The first gear of a small servo sits on its motor's shaft and drives a plastic wheel at up to 13,400 rpm, with 1.7 mN·m at stall.

Measure z along the shaft from the start of its knurl. The shaft is 1.5 mm; the knurl has six ribs, 1.59 mm over their crests, on a 1.52 mm core, and the shaft ends at z = 2. The wheel has 61 teeth of module 0.25, a 20° pressure angle and a profile shift of −0.35. It stands 9.00 mm away, with its teeth from z = 0.5 to 1.5. The motor's boss ends at z = −0.4, a roof lies at z = 2.5, and the space round the shaft is 5 mm wide. The gear must never slip or need service. We need 2,000 a year.

Centres of 9.00 mm at module 0.25 make 72 teeth in all, so this gear has 11. With so few, I shift the profile outward by 0.35 to match the wheel's inward shift; the centres stay the same and the tooth roots get thicker.

The section is constant, so I hob the teeth along a brass bar, with the hob set out by 0.35 × 0.25 = 0.09 mm for the shift, drill the bore and part the gears off. Drawn pinion wire comes with its teeth, but stock wire isn't drawn to this shifted profile, and a year's gears take only 2,000 × 2 mm = 4 m plus the cuts, too little to pay for a special die. C360 cuts cleanly and runs well against plastic.

The bore is 1.5 mm. Pressed on, the knurl's ribs bite 0.045 mm into each side and carry the torque. About 0.39 mm of brass remains between bore and tooth root. The tooth force is only 1.7/1.375 = 1.2 N.

The length is 2 mm, up to the shaft's end. The wheel's 1 mm face then lies inside it with 0.5 mm to spare at each end.

The part in CadQuery (millimetres):

```python
"""Pinion."""

import cadquery as cq
from math import acos, cos, degrees, pi, radians, sin, tan

STAGES = [(0.25, 11, 61), (0.3, 12, 48), (0.4, 10, 35), (0.5, 10, 34)]
PRESSURE_ANGLE = 20
SHIFT = 0.35  # pinions outward, wheels inward
TOOTH_DEPTH = 2.3  # in modules; the mating tips clear the round roots
BACKLASH = 0.05  # at each mesh, shared by the two gears
PINION_H = 2
PINION_BORE = 1.5


def polar(r, angle):
    return r * cos(radians(angle)), r * sin(radians(angle))


def tip_radius(module, teeth, shift):
    return module * (teeth / 2 + 1 + shift)


def gear_outline(z, module, teeth, shift, phase=0.0):
    """Involute spur teeth; each root is one full round that runs into both flanks without a notch. At phase 0 a tooth points along +x."""
    alpha, pitch = radians(PRESSURE_ANGLE), 360 / teeth
    tip = tip_radius(module, teeth, shift)
    root = tip - TOOTH_DEPTH * module
    base = module * teeth / 2 * cos(alpha)

    def lean(r):
        return acos(min(base / r, 1))

    def half(r):
        return degrees((pi / 2 + 2 * shift * tan(alpha) - BACKLASH / module / 2) / teeth + tan(alpha) - alpha - tan(lean(r)) + lean(r))

    # the foot is where the root's round is tangent to the flank, at the base circle or above it
    foot = root
    for _ in range(4):
        gap = radians(pitch / 2 - half(foot))
        foot = max(base, root / (cos(gap) - sin(gap) * tan(pi / 4 - (gap + lean(foot)) / 2)))
    middle = 0.6 * foot + 0.4 * tip

    outline = cq.Workplane("XY", origin=(0, 0, z)).moveTo(*polar(foot, phase * pitch - half(foot)))
    for k in range(teeth):
        at = (k + phase) * pitch
        outline = (
            outline
            .threePointArc(polar(middle, at - half(middle)), polar(tip, at - half(tip)))
            .lineTo(*polar(tip, at + half(tip)))
            .threePointArc(polar(middle, at + half(middle)), polar(foot, at + half(foot)))
            .threePointArc(polar(root, at + pitch / 2), polar(foot, at + pitch - half(foot)))
        )
    return outline.close()


def pinion_outline(z, stage):
    module, teeth, _ = STAGES[stage]
    return gear_outline(z, module, teeth, SHIFT)


pinion = (
    pinion_outline(0, 0)
    .extrude(PINION_H)
    .faces(">Z")
    .workplane(origin=(0, 0, PINION_H))
    .hole(PINION_BORE)
)

result = pinion
```
